Deck of a palm-sized, six-legged walking toy; it closes the body over the gears and carries the electrics. Datum: body centre at floor level; x left, y to the tail, z up, mm.
- Lower body: seam z 24.8, 40.6 wide, y −39.4 to 33.2. Gear plate: top z 19.5, with 1.5 mm locating holes at (±15, 7.5).
- 2.4 mm leg pivots: (±18.5, −11.7), (±19.6, 12.8), (±17.3, −1.3).
- Motor 10 × 8 × 12, upright at (1.16, −12.49), face z 25.6, boss 3.6.
- Gear pins: 1 mm at (−5.68, −13.52), (1.09, −16.29); 1.5 mm at (0.25, 12.83), with a cam round it up to z 25.2.
- Cell 22 × 10 × 4 at (0, 20.1). Board underside z 29.2, with 2.2 mm locating holes at (±11, −15); its slide switch, 8.6 × 3.6 × 3.5, hangs under it at (0, −26.2).
- Socket 4.4 × 3.2 at (−10.7, 4.2); cam switch 3.8 × 3.6 at (−9.3, 9.9).
- 1 mm wing hinge pin: y −6.9, z 38.4, about 3 N. Its 6 mm wide link passes y −3 to 11.
- Flip lever: its 2.4 mm wide arm comes up through the link's opening and strikes a rubber buffer, 4 mm across and 3 thick, glued to this part at y 12.2, z 28.9. A free stroke carries 35 mJ.
- 1.7 mm screws: (±3.6, −30.9), (±5, 29.2), (±15.2, −8.2); for the cell's cover (±14.8, 17).
- Falls from 0.75 m; 200,000 a year.

Motor, electrics, leg pivots and wing hinge all locate on this part, so one ABS moulding holds them and no errors add up between brackets. The wall is 1.2 mm. The deck's top lies at z 30.3. A tray for the board is sunk to z 28, and a pocket each for the cell and the cam switch to z 26.8.

The motor stands in a well. A 3.65 mm bore takes its 3.6 mm boss and so sets the gear centres, while the can itself has slightly more room in drafted walls. Bosses under the deck take the tops of the three gear pins.

The leg pivots turn in 2.55 mm bores. The four corner bores have 0.5 mm chamfers, because all six pivots must enter as the deck is lowered. Posts reach down to the gear plate and clamp it at the screws.

The wing's hinge stands on two lugs with gussets behind them. One side pin in the mould cores both lugs, so their holes line up.

The model, in CadQuery:

```python
"""Upper chassis."""

import math
import cadquery as cq


def sin(angle):
    return math.sin(math.radians(angle))


def cos(angle):
    return math.cos(math.radians(angle))


def tan(angle):
    return math.tan(math.radians(angle))


def polar(centre, radius, angle):
    return (centre[0] + radius * cos(angle), centre[1] + radius * sin(angle))


def bearing(start, end):
    return math.degrees(math.atan2(end[1] - start[1], end[0] - start[0]))


def meeting(first, first_radius, second, second_radius, side=1):
    """Where two circles cross, to the left (1) or right (-1) of the line between their centres."""
    gap = math.dist(first, second)
    opening = math.degrees(math.acos((first_radius ** 2 + gap ** 2 - second_radius ** 2) / (2 * first_radius * gap)))
    return polar(first, first_radius, bearing(first, second) + side * opening)


def on(side, point):
    return (side * point[0], *point[1:])


LEFT, RIGHT = 1, -1
SIDES = (LEFT, RIGHT)
wall = 1.2
draft, pin_draft = 1, 0.7
shut_off = 4                  # lean of an edge along which a mould's halves shut on each other
play = 0.2                    # running clearance of mouldings
close_play = 0.15             # closer clearance, in the leg pivots and over the two fast gears
press = 0.015                 # a pin's plain shank in plastic; the knurl that holds it stands 0.1 prouder and is not drawn
lead_in, wide_lead_in = 0.3, 0.5
gate_room = (1.6, 0.5)        # width and depth, from the gear's face, of the groove in which the mark of a gear's moulding gate runs round
belly = 14.5
floor_top = belly + wall
gear_z, gear_face = floor_top + play, 2.2
gear_top = gear_z + gear_face
plate_z = gear_top + play
plate_top = plate_z + wall
shoulder_z = plate_z - wall
seam_z = 24.8
deck_top = 30.3
deck_z = deck_top - wall
pin_d = 1.5
fine_pin_d = 1
short_pin_length = 6
cam_pin_length = 12
first_pin_length = 8
screw_length = 8
pilot_d = 1.35
screw_hole_d = 1.9
screw_boss_d = 4
module = 0.4
pinion_shift = 0.3
fine_play = 0.05              # in the seats of the gear pins and of the motor's boss
flat_teeth, pinion_teeth, first_teeth, second_teeth, pawl_teeth, cam_teeth = 28, 8, 26, 28, 10, 30
flat_pitch = module * flat_teeth


def centres(pinion, wheel):
    return module * ((pinion + wheel) / 2 + pinion_shift)


mid_crank = (11.5, -1)
front_idler = (flat_pitch / 2, mid_crank[1] - math.sqrt(flat_pitch ** 2 - (mid_crank[0] - flat_pitch / 2) ** 2))      # meshes with its twin
rear_idler = polar(mid_crank, flat_pitch, 110)          # set wide, so that the lever's arm passes between the two
front_crank = (mid_crank[0], 2 * front_idler[1] - mid_crank[1])
rear_crank = (mid_crank[0], 2 * rear_idler[1] - mid_crank[1])
second_axis = polar(front_idler, centres(pinion_teeth, flat_teeth), 232)
motor_axis = polar(second_axis, 3.8, 89)
first_axis = meeting(second_axis, centres(pinion_teeth, second_teeth), motor_axis, centres(pinion_teeth, first_teeth))
cam_axis = polar(rear_idler, centres(pawl_teeth, cam_teeth), 156)
fork_z, fork_height = plate_top + play, 1.6
fork_top = fork_z + fork_height
wheel_face, wheel_gap, pinion_gap = 1.2, 0.25, 0.55      # the last: from the second wheel up to the motor's pinion
second_wheel_z = fork_top + wheel_gap
second_wheel_top = second_wheel_z + wheel_face
first_wheel_z = second_wheel_top + pinion_gap
well_z = first_wheel_z + wheel_face + close_play
motor_z = well_z + 0.95
first_pin_z = plate_z + 0.7
motor_d = 10
motor_flats = 8
motor_boss_d = 3.6
motor_boss_height = 0.4
web_gate_r = 2.6
snail_z, snail_height = fork_top + 0.3, 2.6
snail_top, cam_top = snail_z + snail_height, seam_z - play
bump_angle = -73
bump_r = 10
bump_height = 1
bump_top = snail_top + bump_height
lever_pivot = (5.5, 13.4)
arm_back = 4.6
buffer_d = 4
buffer_height = 3
buffer_squeeze = 0.9
buffer_z = 28.9
buffer_y = lever_pivot[0] + arm_back - buffer_squeeze + buffer_height
wing_hinge, hinge_r, hinge_half, gusset = (-6.9, 38.4), 1.4, 1.4, (2.2, 6.2)
clevis_half = short_pin_length / 2
bracket_half = 2.2
front_heading, rear_heading = -40, 48
mid_heading = -3        # the middle spikes stand ahead of the centre of mass, so that it lies tail down and the wing can right it
fork_reach, mid_reach = 10.9, 5.8                       # hip to crank
front_hip = polar(front_crank, fork_reach, front_heading + 90)
rear_hip = polar(rear_crank, fork_reach, rear_heading - 90)
mid_hip = polar(mid_crank, mid_reach, mid_heading)
pivot_d = 2.4
hip_boss_d = 4.8
hip_boss_z = 27.4
carrier_pivot_d = 2.4
carrier_pivot_top = deck_top + 1.3
body_plan = [(0, -39.4), (4, -38.4), (12.3, -31.6), (19.3, -24), (20.3, -17.5), (20.1, 17.5), (18.9, 24.3), (15.9, 29.8), (12.4, 33.2), (0, 33.2)]
body_draft = 2
rump = [(26, deck_top), (35, 25.8), (38, 25.8), (38, 36), (26, 36)]
haunch, haunch_x = [(19.4, deck_top), (29.6, 28.3), (29.6, 36), (19.4, 36)], 15       # room for the wing, which dips as the cam's crest passes
flank_y = (-18.5, 20.4)       # the opening for the legs
nose_screws, tail_screws = ([on(side, at) for side in SIDES] for at in ((3.6, -30.9), (5, 29.2)))      # the nose screws go on into the head shell
body_screws = nose_screws + tail_screws
pillar, pillar_d, locating_peg_d = (15, 7.5), 2.6, 1.4
tray_front = [(4.5, -33), (5.7, -31.7), (7.5, -29), (14.6, -21), (14.6, -10.7)]
tray_plan = [*tray_front, (13, -8.8), (13, 5.6), (5.2, 5.6), (5.2, -0.8), (6.2, -1.8), (6.2, -8.6), (-4.9, -8.6), (-4.9, -6.7), (-13.4, -6.7), (-13.4, -9.3), *(on(RIGHT, p) for p in reversed(tray_front))]
tray_z = 28
slot_half, slot_y = clevis_half + 0.3, (-3.1, cam_axis[1] - 1.9)      # the link's way through the deck, at the deck's underside
pocket_plan = [(0, slot_y[1] - 0.3), (slot_half + 0.3, slot_y[1] - 0.3), (slot_half + 0.3, 14.8), (11.6, 14.8), (11.6, 25.4), (0, 25.4)]
pocket_z = bump_top + 0.4 + wall
well_top = 33
head_screws = [on(side, (15.2, -8.2)) for side in SIDES]
board_pegs, board_peg_d = [on(side, (11, -15)) for side in SIDES], 2        # they locate the board and the head shell
board_z, board_thickness = tray_z + 1.2, 0.8
board_top = board_z + board_thickness
switch_at = (0, -26.2)
switch_size = (8.6, 3.6, 3.5)
headers = {"cell": ((9.1, 1.9), 90, 3), "motor": ((9.6, -4.7), -90, 2), "deck": ((-9.2, -10.4), 90, 4)}
cover_screws = [on(side, (14.8, 17)) for side in SIDES]
cam_switch_at = polar(cam_axis, bump_r, bump_angle - 90)
cam_switch_size = (3.8, 3.6, 3.5)
plunger_d = 1.2
socket_at = (-10.7, 4.2)
socket_size = (4.4, 3.2, 6.6)
socket_top = 40.4
socket_z, socket_grip, glue_gap = socket_top - socket_size[2], 2.4, 0.1
holder_size = (socket_size[0] + 2.3, socket_size[1] + 2.3)


def both_sides(half):
    return [*half, *[(-x, y) for x, y in reversed(half) if x]]


def box_plan(x0, x1, y0, y1):
    return [(x0, y0), (x1, y0), (x1, y1), (x0, y1)]


def centred(at, width, length):
    return box_plan(at[0] - width / 2, at[0] + width / 2, at[1] - length / 2, at[1] + length / 2)


def inset(outline, by):
    """The outline with every side moved in by so much."""
    corners = list(zip(outline[-1:] + outline[:-1], outline, outline[1:] + outline[:1]))
    inward = math.copysign(90, sum(p[0] * q[1] - q[0] * p[1] for _, p, q in corners))
    turns = [(p, bearing(o, p), (bearing(p, q) - bearing(o, p) + 180) % 360 - 180) for o, p, q in corners]
    return [polar(p, by / cos(turn / 2), way + turn / 2 + inward) for p, way, turn in turns]


def pad(outline, start, end, taper=0, plane="XY"):
    """An outline sketched at start on the plane and extruded to end; with taper it narrows on the way."""
    foot = cq.Workplane(plane).workplane(offset=start).polyline(outline).close()
    if not taper:
        return foot.extrude(end - start)
    head = inset(outline, abs(end - start) * tan(taper))
    return foot.workplane(offset=end - start).polyline(head).close().loft(ruled=True)


def turned(at, profile, plane="XY"):
    """A profile of (radius, height) revolved about the plane's normal through at."""
    base = cq.Plane.named(plane)
    half = cq.Plane(base.toWorldCoords(at), base.xDir, base.yDir * -1)
    return cq.Workplane(half).polyline(profile).close().revolve(360, (0, 0, 0), (0, 1, 0))


def peg(at, d, start, end, taper=0, tip=0, plane="XY"):
    """A round boss, d across at start; tip chamfers its end."""
    r, back = d / 2 - abs(end - start) * tan(taper), math.copysign(tip, end - start)
    return turned(at, [(0, start), (d / 2, start), *([(r, end - back)] if tip else []), (r - tip, end), (0, end)], plane)


def bore(at, d, start, end, taper=0, mouth=0, plane="XY"):
    """A hole, d across at start; mouth chamfers it there."""
    r, into = d / 2 - abs(end - start) * tan(taper), math.copysign(mouth, end - start)
    return turned(at, [(0, start), *([(d / 2 + mouth, start)] if mouth else []), (d / 2, start + into), (r, end), (0, end)], plane)


def cored(at, d, start, end, mouth=0.15):
    """A deep hole with a core pin's draft, d across half way in."""
    return bore(at, d + abs(end - start) * tan(pin_draft), start, end, pin_draft, mouth)


def gate_track(at, r, face, way=1):
    """A ring groove over (1) or under (-1) a gear's face, so that the gate's mark at radius r touches nothing as it turns."""
    width, depth = gate_room
    return turned(at, box_plan(r - width / 2, r + width / 2, face, face + way * depth))


def slab(side_view, half=40):
    """An outline in (y, z), extruded across the body."""
    return pad(side_view, -half, half, plane="YZ")


corner_hips = [on(side, at) for at in (front_hip, rear_hip) for side in SIDES]
body_outline = both_sides(body_plan)


def lowered(side_view, by):
    return [(y, z - by) for y, z in side_view]


def motor_outline(more, level):
    """The flat-sided can's outline at a level, grown by more."""
    r, flat = motor_d / 2 + more, motor_flats / 2 + more
    x = math.sqrt(r ** 2 - flat ** 2)
    return (
        cq.Workplane(origin=(*motor_axis, level))
        .moveTo(-x, -flat)
        .lineTo(x, -flat)
        .threePointArc((r, 0), (x, flat))
        .lineTo(-x, flat)
        .threePointArc((-r, 0), (-x, -flat))
        .close()
        .val()
    )


def well(start, end):
    """A length of the motor's well, from one (growth, level) to another."""
    return cq.Workplane(obj=cq.Solid.makeLoft([motor_outline(*start), motor_outline(*end)], True))


def upper_flank(side):
    return pad(box_plan(side * 17.2, side * 50, *flank_y), deck_z, seam_z - 1, -body_draft)


def link_slot():
    foot = inset(box_plan(-slot_half, slot_half, *slot_y), (deck_z - seam_z) * tan(shut_off))
    return pad(foot, seam_z, deck_top + 1, -shut_off)


def upper_body(depth=0.0):
    """The upper chassis as a solid, with the board's tray and the pockets of cell and cam switch sunk in it; with depth, the room under it."""
    body = pad(inset(body_outline, depth), seam_z, deck_top - depth, body_draft)
    body = body.cut(slab(lowered(rump, 1.1 * depth)))
    for side in SIDES:
        body = body.cut(pad(lowered(haunch, depth), side * (haunch_x - depth), side * 30, plane="YZ"))
    seat = centred((cam_switch_at[0], cam_switch_at[1] + depth / 2), cam_switch_size[0] + glue_gap, cam_switch_size[1] + glue_gap + depth)
    return (
        body
        .cut(pad(inset(tray_plan, -depth), tray_z - depth, deck_top + 1, -draft))
        .cut(pad(inset(both_sides(pocket_plan), -depth), pocket_z - depth, deck_top + 1, -draft))
        .cut(pad(inset(seat, -depth), pocket_z - depth, deck_top + 1, -0.6))
    )


y, z = wing_hinge
room = upper_body(wall)
for at in body_screws:
    room = room.cut(bore(at, screw_boss_d, seam_z, deck_top, -draft))
    if at in tail_screws:
        room = room.cut(pad(centred(at, 2.8, 7), seam_z, deck_top, -draft))      # web between the cell's pocket and the tail wall
chassis = upper_body().cut(room)
for side in SIDES:
    chassis = chassis.cut(upper_flank(side))

# bearings of the hips, and the bosses that stand on the gear plate
for at in corner_hips:
    chassis = chassis.union(peg(at, hip_boss_d + 0.2, deck_top, hip_boss_z, draft))
    chassis = chassis.cut(bore(at, pivot_d + close_play, hip_boss_z, deck_top, mouth=wide_lead_in))
for side in SIDES:
    chassis = (
        chassis
        .union(peg(on(side, mid_hip), carrier_pivot_d + 2, deck_top, carrier_pivot_top - lead_in, draft, tip=0.6))
        .cut(bore(on(side, mid_hip), carrier_pivot_d + close_play, deck_z, carrier_pivot_top, mouth=lead_in))
        .union(peg(on(side, pillar), pillar_d, deck_z, plate_top, draft))
        .union(peg(on(side, pillar), locating_peg_d, plate_top, plate_z + 0.1, tip=lead_in))
    )
for at in body_screws:
    chassis = chassis.union(peg(at, screw_boss_d - 0.2, seam_z, plate_top, draft))
for at in tail_screws:
    chassis = chassis.cut(cored(at, pilot_d, plate_top, shoulder_z + screw_length + 0.9))
for at in nose_screws:
    chassis = chassis.cut(cored(at, screw_hole_d + 0.1, plate_top, tray_z))
for at in head_screws:
    chassis = chassis.union(peg(at, screw_boss_d + 0.2, deck_z, tray_z - wall, draft))
    chassis = chassis.cut(bore(at, screw_hole_d, tray_z - wall, deck_top, mouth=0.15))
for at in cover_screws:
    chassis = chassis.union(peg(at, screw_boss_d + 0.3, deck_z, pocket_z - wall + play, draft))
    chassis = chassis.cut(cored(at, pilot_d, deck_top, pocket_z - wall + play))

# the motor's well, with a pilot for its boss, and the seats of the pins
chassis = (
    chassis
    .union(well((1.15, well_z), (1.22, tray_z - wall / 2)))
    .union(well((1.22, tray_z - wall / 2), (1.15, well_top)))
    .union(peg(first_axis, fine_pin_d + 2.4, tray_z - wall, well_z, draft))
    .union(peg(second_axis, fine_pin_d + 1.7, well_z, second_wheel_top + close_play))        # it takes the second gear's end thrust
    .union(peg(cam_axis, pin_d + 2, pocket_z - wall, cam_top + play))
    .cut(well((0.03, motor_z), (0.11, well_top)))
    .cut(bore(motor_axis, motor_boss_d + fine_play, motor_z, well_z))
    .cut(bore(motor_axis, module * (pinion_teeth + 4), well_z, motor_z - motor_boss_height))
    .cut(bore(first_axis, fine_pin_d + fine_play, well_z, first_pin_z + first_pin_length + play, mouth=lead_in))
    .cut(gate_track(first_axis, web_gate_r, first_wheel_z + wheel_face))
    .cut(bore(second_axis, fine_pin_d + fine_play, second_wheel_top + close_play, motor_z, mouth=lead_in))
    .cut(bore(cam_axis, pin_d + fine_play, cam_top + play, belly + cam_pin_length + play, mouth=lead_in))
)

# the link's slot, the buffer's wall, the board's seats, the socket's holder and the wing's lugs
chassis = chassis.cut(link_slot())
chassis = chassis.union(pad(box_plan(-slot_half - 1, slot_half + 1, buffer_y - 0.02, buffer_y + 1.35), pocket_z, buffer_z + buffer_d / 2 + 0.1, 0.55))
for at in board_pegs:
    chassis = chassis.union(peg(at, screw_boss_d - 0.4, tray_z, board_z, draft))
    chassis = chassis.union(peg(at, board_peg_d, board_z, board_top + 1.5, tip=lead_in))
for at, _, _ in headers.values():
    chassis = chassis.union(peg(at, board_peg_d, tray_z, board_z, draft))
chassis = (
    chassis
    .cut(pad(centred(switch_at, switch_size[0] + 0.4, switch_size[1] + 0.4), tray_z - wall, tray_z))
    .cut(bore(cam_switch_at, plunger_d + 0.8, pocket_z - wall, pocket_z))
    .union(pad(centred(socket_at, *holder_size), deck_top, socket_z + socket_grip, 0.6))
    .cut(pad(centred(socket_at, socket_size[0] + glue_gap, socket_size[1] + glue_gap), socket_z, socket_z + socket_grip))
    .cut(pad(box_plan(socket_at[0] - 1.2, socket_at[0] + 1.2, socket_at[1] - 4, socket_at[1] + 0.75), deck_top, socket_z + socket_grip, -0.6))
)
for side in SIDES:
    x0, x1 = side * (hinge_half + play), side * first_pin_length / 2
    bracket = pad(box_plan(side * (bracket_half + play), x1, y, y + hinge_r + gusset[0]), deck_top, deck_top + gusset[1], 0.6).intersect(
        slab([(y, deck_top), (y + hinge_r + gusset[0], deck_top), (y + hinge_r, deck_top + gusset[1]), (y, deck_top + gusset[1])])
    )
    chassis = (
        chassis
        .union(pad(centred(((x0 + x1) / 2, y), abs(x1 - x0), 2 * hinge_r), z, deck_z, -0.6))
        .union(bracket)
        .union(peg(wing_hinge, 2 * hinge_r, x0, x1, plane="YZ"))
        .cut(bore(wing_hinge, fine_pin_d - press, x1 + side * 0.1, 0, plane="YZ"))
    )

result = chassis
```
